Two of these lock an optical module into its rail, one on each side. Datum in mm: x back from the flange's rear face, y out from the centreline, z from the catch's mid-height.

- Housing side at y = 18. Latched, the catch stands 1.5 to 2 out; released, it is flush or below.
- The rail's holding edge, at x = 6.5, loads the front with 50 N rearward. During insertion the rail must push the catch in from behind.
- Guide: x = 6.48 to 10.72, height ±2.0, with room forward to x = 0.05. A step at y = 13.94, reaching back to x = 11.52, limits outward travel; a wall at y = 10.26, inward travel.
- Spring: 2.2 diameter, seated at y = 10.3, 6.4 long when latched, 4.0 when pushed in.
- A release wedge moves 5 forward above z = 0.65. Its 25° face runs from (6.3, 13.7) to (0.9, 16.2).
- Greased, 0 to 70 °C.
- 200,000 a year; one tool for both sides is wanted.

At 200,000 a year a small zinc die casting, nickel plated, gives a hard rigid bolt with no machining. It is symmetric about its mid-height, so the same piece turned over fits the other side.

The block is 4 x 3.8 mm and stands 1.8 mm out of the housing. Its front face is square to hold the rail's edge: 50 / (1.8 x 3.8) = 7 MPa. Behind a 0.7 mm land the outer end slopes at 30°, so the rail pushes the catch in.

A full-height shoulder, 0.8 mm wide, meets the guide's step. The spring sits in a pocket 4 mm deep, formed by a side pin, which swallows it whole when the catch is fully in.

A wing 1 mm thick reaches forward and carries the cam. The cam's 25° flank starts 0.1 mm clear of the wedge, so the catch can come fully out. A 5 mm pull then moves it 4.9 x tan 25° = 2.3 mm, which is 0.5 mm below flush.

The model, in CadQuery:

```python
"""Catch. Symmetric about z = 0, so that one casting serves both sides."""

from math import radians, tan
import cadquery as cq

HALF_W = 18
DRAFT = 1
CORE_DRAFT = 2
CATCH_X = 8.6
CATCH_L = 4
CATCH_H = 3.8
CATCH_TIP = 19.8
CATCH_LAND = 0.7
CATCH_HEEL, CATCH_SEAT, SHOULDER_W, SHOULDER_Y = 12.7, 10.3, 0.8, 13.9
CATCH_FRONT, CATCH_REAR, CATCH_TRAVEL = CATCH_X - CATCH_L / 2, CATCH_X + CATCH_L / 2, CATCH_HEEL - CATCH_SEAT
WING_X, WING_Y, WING_T, CAM_END = 0.3, 15.1, 1, 4.6
RAMP = 25
LOST_MOTION = 0.1
PLAY = 0.1
ARM_IN = 13.7
ARM_BACK = 17
KEEL_T = 0.8
WEDGE_X = 6.3
SPRING_D = 2.2
SPRING_L = 6.4


def drafted(outlines, height, r=0.2):
    """A pad of one or more convex outlines that narrows from z = 0 to its height, with corners r."""
    form = cq.Workplane("XY")
    for outline in outlines:
        form = form.union(cq.Workplane("XY").polyline(outline).close().extrude(height, taper=DRAFT))
    return form.edges("not(<Z or >Z)").fillet(r)


def on_ramp(y, lead=0):
    """The point at y on the ramp of the arm's wedge, or so far ahead of it."""
    return WEDGE_X - lead - (y - ARM_IN) / tan(radians(RAMP)), y


def catch_pocket():
    # Room for the spring
    return (
        cq.Workplane("ZX", origin=(CATCH_X, CATCH_HEEL, 0))
        .circle(SPRING_D / 2 + 0.19)
        .extrude(SPRING_L - CATCH_TRAVEL, taper=CORE_DRAFT)
    )


block = [(CATCH_FRONT, CATCH_HEEL), (CATCH_REAR, CATCH_HEEL), (CATCH_REAR, HALF_W - PLAY),
         (CATCH_FRONT + CATCH_LAND, CATCH_TIP), (CATCH_FRONT, CATCH_TIP)]
shoulder = [(CATCH_FRONT, CATCH_HEEL), (CATCH_REAR + SHOULDER_W, CATCH_HEEL),
            (CATCH_REAR + SHOULDER_W, SHOULDER_Y), (CATCH_FRONT, SHOULDER_Y)]
# the wing and the cam that it carries
inner, outer, crest = CATCH_HEEL + 0.3, ARM_BACK - 0.3, ARM_BACK - KEEL_T - PLAY
foot = ARM_IN + (WEDGE_X - LOST_MOTION - CAM_END) * tan(radians(RAMP))
wing = [(WING_X, WING_Y), (CAM_END, inner), (CATCH_X, inner), (CATCH_X, outer), (WING_X, outer)]
cam = [(WING_X, WING_Y), (CAM_END, inner), (CAM_END, foot), on_ramp(crest, LOST_MOTION), (WING_X, crest)]

result = (
    drafted([block, shoulder], CATCH_H / 2)
    .union(drafted([wing], WING_T / 2))
    .union(drafted([cam], CATCH_H / 2))
    .mirror("XY", union=True)
    .cut(catch_pocket())
)
```
